On one face of a brazed aluminium heat exchanger, cold air turns upward in a small tank and drops its water; this part is the tank's outer wall. The exchanger's face is 193 mm wide between the outsides of its two 8 mm cover plates, to whose edges the wall is welded, and flat end plates reaching 105 mm out from the face close the tank at top and bottom, 461 mm apart. Inside are wet air at 3 to 5 °C and up to 14 bar, and 300 walls are needed a year.

At 14 bar the shape matters most. A flat 6 mm wall, 181 mm wide and held at its edges, would see about 1.4 × 181² / (2 × 6²) = 640 MPa. Half a tube of the same thickness sees 1.4 × 90.5 / 6 = 21 MPa, and its edges pull straight off the cover plates without bending them.

So the shell is a half tube, 193 mm outside and 461 mm long. Its outside is flush with the cover plates, and each end of the 6 mm wall lands within an 8 mm plate edge. It stands out 96.5 mm, inside the end plates' 105 mm.

The plate edge's spare 2 mm lies inside the closed tank, so the seam is welded from outside only, where the flush faces leave no corner for a fillet, and a square 6 mm edge would not be welded right through. So each long edge is bevelled on its outside, 4.5 mm into the thickness and 6 mm back along the wall, which leaves a 1.5 mm land at the inside for a full-penetration weld.

I choose 5052 aluminium, which rolls and welds well and stands up to condensate. A laser cut plate is rolled to shape; the bend radius is 15 times the thickness, so it forms easily. The bevels are milled after rolling.

The part in CadQuery (millimetres):

```python
"""Separator shell. Half a tube; the origin is on its axis, in the exchanger's face, at the lower end. The wall stands out toward -y."""

import cadquery as cq

MODULE_V = 485
BAR = 12
COVER = 8
LAYER = 15
PARTING = 1
LAYERS = 11
STACK = 2 * COVER + LAYERS * LAYER + (LAYERS + 1) * PARTING
SHELL_T = 6
BEVEL = 6  # back along the wall, on the outside of each long edge
LAND = 1.5  # left square at the inside, for a full-penetration weld

SHELL_H = MODULE_V - 2 * BAR

outer = STACK / 2
inner = outer - SHELL_T
bevel_x = (outer**2 - BEVEL**2) ** 0.5  # where the bevels meet the outside

shell = (
    cq.Workplane("XY")
    .moveTo(-bevel_x, -BEVEL)
    .threePointArc((0, -outer), (bevel_x, -BEVEL))
    .lineTo(inner + LAND, 0)
    .lineTo(inner, 0)
    .threePointArc((0, -inner), (-inner, 0))
    .lineTo(-inner - LAND, 0)
    .close()
    .extrude(SHELL_H)
)

result = shell
```
